This is the main floor of a small wheeled robot. It ties the rear drives to a pivot that carries the front axle. Datum: x forward, y left, from the point midway between the axles. 2,000 a year, used indoors.

- Two motor brackets underneath: M3 at x = -100 and -70, y = ±30 and ±53.
- Pivot block underneath, 40 mm wide, x = 19.5 to 35.5: M4 at (27.5, ±11.5). Its two 3 mm dowels at (27.5, ±6) must square it within 0.2°.
- Four deck posts on top: M3 at (-114, ±66) and (34.5, ±79).
- Computer: M2.5 at x = -45 and 13, y = -12 and 74.
- Four flat motor cables, each 8.4 mm wide, pass up near x = -68.
- Rear wheels: inner faces at y = ±77, axle at x = -85 and 32.6 mm below the plate's underside, radius 37.5. At the plate's height they reach forward only to x = -66.5.
- A swinging plate begins at x = 44.
- The front axle pushes up with 44 N at x = 85. Total mass matters.

The hardest spot is the pivot block's rear edge. There the front axle's 44 N has a lever of 65.5 mm. On the block's 40 mm width alone, 1.9 mm sheet sees 44 x 65.5 / 24 = 120 MPa. 6061-T6 yields near 275 MPa and weighs a third of steel.

At 2,000 a year the outline is laser cut, with no press tool. The plate is 168 mm wide amidships and narrows to 142 mm beside the wheels, 6 mm from their inner faces. It stops at x = 40, which leaves 4 mm to the swinging plate.

A laser hole is too loose to square the block. One dowel hole is therefore reamed to 3.03 mm, and the other is a milled slot, 3.03 x 3.6 mm, that points at it. The slot takes up errors in spacing but still holds the angle: 0.03 / 12 is 0.14°. Bracket holes are 3.2 mm, closer than the 3.4 mm of the post holes, to hold the wheels' toe. A 42 x 9 mm slot passes the motor cables.

CAD program (build123d, mm):

```python
"""Rear plate."""

from build123d import *

AXLE_X = 85
SHEET = 1.9  # stock gauge for 2 mm plate
LOWER_TOP = 72
M25_CLEAR, M3_CLOSE, M3_CLEAR, M4_CLEAR = 2.8, 3.2, 3.4, 4.5
CORNER_R, WHEEL_BAY_R = 4, 15
POSTS = [(x, side * y) for x, y in ((-114, 66), (34.5, 79)) for side in (-1, 1)]
TAIL = [(-119, 30), (-127, 47), (-127, 59), (-121, 71), (-60, 71), (-50, 84)]
REAR_HALF = [*TAIL, (40, 84)]
WHEEL_BAY = (61, 67)
AXLE_HOLE_D = 13
LEAD_HOLE_D = 15
REAR_LEAD_HOLES = [(-15, 0), (-15, 63), (-15, -63), (-52, 27), (-52, -27)]
REAR_RIBBON_SLOT = (-68.5, 0, 42, 9)  # x, y, length, width
REAR_SPARE = [(-31, 58), (-33, 42), (-3, 48), (-5, 25), (5, 22), (-28, 26)]
BRACKET_HOLES = [(x, y) for x in (-15, 15) for y in (53, 30)]  # from the axle, from the centreline
REAR_BLOCK_X, REAR_BLOCK_T, FRONT_BLOCK_T = 19.5, 16, 12
THRUST_T = 9
FRONT_BLOCK_X = REAR_BLOCK_X + REAR_BLOCK_T + THRUST_T
BLOCK_BOLT_Y = 11.5
REAR_BLOCK_BOLTS = [(REAR_BLOCK_X + REAR_BLOCK_T / 2, side * BLOCK_BOLT_Y) for side in (-1, 1)]
FRONT_BLOCK_BOLTS = [(FRONT_BLOCK_X + FRONT_BLOCK_T / 2, side * BLOCK_BOLT_Y) for side in (-1, 1)]
DOWEL_Y = 6
DOWEL_SLIP_HOLE = 3.03
DOWEL_SLOT_L = 3.6  # each plate takes one dowel in a hole and the other in a slot that points at it
REAR_DOWELS, FRONT_DOWELS = ([(bolts[0][0], side * DOWEL_Y) for side in (-1, 1)] for bolts in (REAR_BLOCK_BOLTS, FRONT_BLOCK_BOLTS))
SHORT_SPACER = 10
COMPUTER_AT = (-22.5, 28, LOWER_TOP + SHORT_SPACER)
COMPUTER_HOLES = [(x, y) for x in (-22.5, 35.5) for y in (-40, 46)]  # Jetson Nano, 58 x 86
LOOM_TIE_SPAN = 9
SUPPLY_TIE = (-58, 44.5)  # holds the computer's supply lead inboard of the wheel


def both_sides(points):
    return sorted({(x, side * y) for x, y in points for side in (-1, 1)})


def shifted(points, by):
    return [(x + by[0], y + by[1]) for x, y in points]


def bracket_holes(axle_x):
    return both_sides(shifted(BRACKET_HOLES, (axle_x, 0)))


def tie_holes(x, y):
    return [(x, y + side * LOOM_TIE_SPAN / 2) for side in (-1, 1)]


def deck_outline(half):
    with BuildSketch() as outline:
        Polygon(*[(x, -y) for x, y in half], *half[::-1], align=None)
        for corner in half:
            fillet(outline.vertices().filter_by(lambda v: (round(v.X, 3), round(abs(v.Y), 3)) == corner), WHEEL_BAY_R if corner == WHEEL_BAY else CORNER_R)
    return outline.sketch


with BuildPart() as plate:
    with BuildSketch():
        add(deck_outline(REAR_HALF))
        with Locations(*POSTS, *both_sides(REAR_SPARE), *tie_holes(*SUPPLY_TIE)):
            Circle(M3_CLEAR / 2, mode=Mode.SUBTRACT)
        with Locations(*bracket_holes(-AXLE_X)):
            Circle(M3_CLOSE / 2, mode=Mode.SUBTRACT)
        with Locations(*REAR_BLOCK_BOLTS):
            Circle(M4_CLEAR / 2, mode=Mode.SUBTRACT)
        with Locations(REAR_DOWELS[0]):
            Circle(DOWEL_SLIP_HOLE / 2, mode=Mode.SUBTRACT)
        with Locations(REAR_DOWELS[1]):
            SlotOverall(DOWEL_SLOT_L, DOWEL_SLIP_HOLE, rotation=90, mode=Mode.SUBTRACT)
        with Locations(*shifted(COMPUTER_HOLES, COMPUTER_AT)):
            Circle(M25_CLEAR / 2, mode=Mode.SUBTRACT)
        with Locations(*REAR_LEAD_HOLES):
            Circle(LEAD_HOLE_D / 2, mode=Mode.SUBTRACT)
        with Locations((-AXLE_X, 0)):
            Circle(AXLE_HOLE_D / 2, mode=Mode.SUBTRACT)
        with Locations(REAR_RIBBON_SLOT[:2]):
            SlotOverall(*REAR_RIBBON_SLOT[2:], rotation=90, mode=Mode.SUBTRACT)
    extrude(amount=SHEET)

result = plate.part
```
